On top of a toy engine's boiler stands a steam dome. A child who leans on the toy rests a palm on this dome and on the cab roof behind it.

- Seat: a socket 11.5 mm across and 10 mm deep in a wooden barrel of 28 mm diameter, glued.
- The roof's crown is 17.5 mm above the barrel's top. The dome should come within 2 mm of that, so that both share the palm.
- Palm load: up to 50 N downward, comfortable to the hand.
- Knock or tug: 90 N sideways at the top.
- Yearly need: 500.

To share the palm with the roof, the dome stands 16.5 mm above the barrel, 1 mm below the crown. With the 10 mm in the socket, that makes a peg 26.5 mm long.

It is turned from beech dowel with the grain upright. One diameter, 11.4 mm, runs the whole way, so there is no shoulder to fit to the curved barrel, and 0.1 mm is left for glue. The peg's end rests on the socket's floor, which takes the downward load without relying on the glue.

Sideways, 90 N acts about 17.7 mm above the socket's lowest rim. That bends the peg at about 11 MPa, far below what beech bears.

A 4.5 mm radius rounds the top almost to a ball, which gives it the look of a dome and leaves no edge under the hand.

The part in CadQuery (millimetres):

```python
"""Dome, lying along x: the peg's end is at x = 0, the barrel's top at x = SOCKET_DEPTH, and the rounded end points to +x."""

import cadquery as cq

SOCKET_DEPTH = 10
GLUE_GAP = 0.1
DOME_SOCKET = 11.5
DOME_H = SOCKET_DEPTH + 16.5
DOME_R = 4.5


def dome_section():
    r = (DOME_SOCKET - GLUE_GAP) / 2
    return (
        cq.Workplane("XY")
        .lineTo(DOME_H, 0)
        .lineTo(DOME_H, r - DOME_R)
        .tangentArcPoint((DOME_H - DOME_R, r), relative=False)
        .lineTo(0, r)
        .close()
    )


dome = dome_section().revolve(360, (0, 0, 0), (1, 0, 0))

result = dome
```
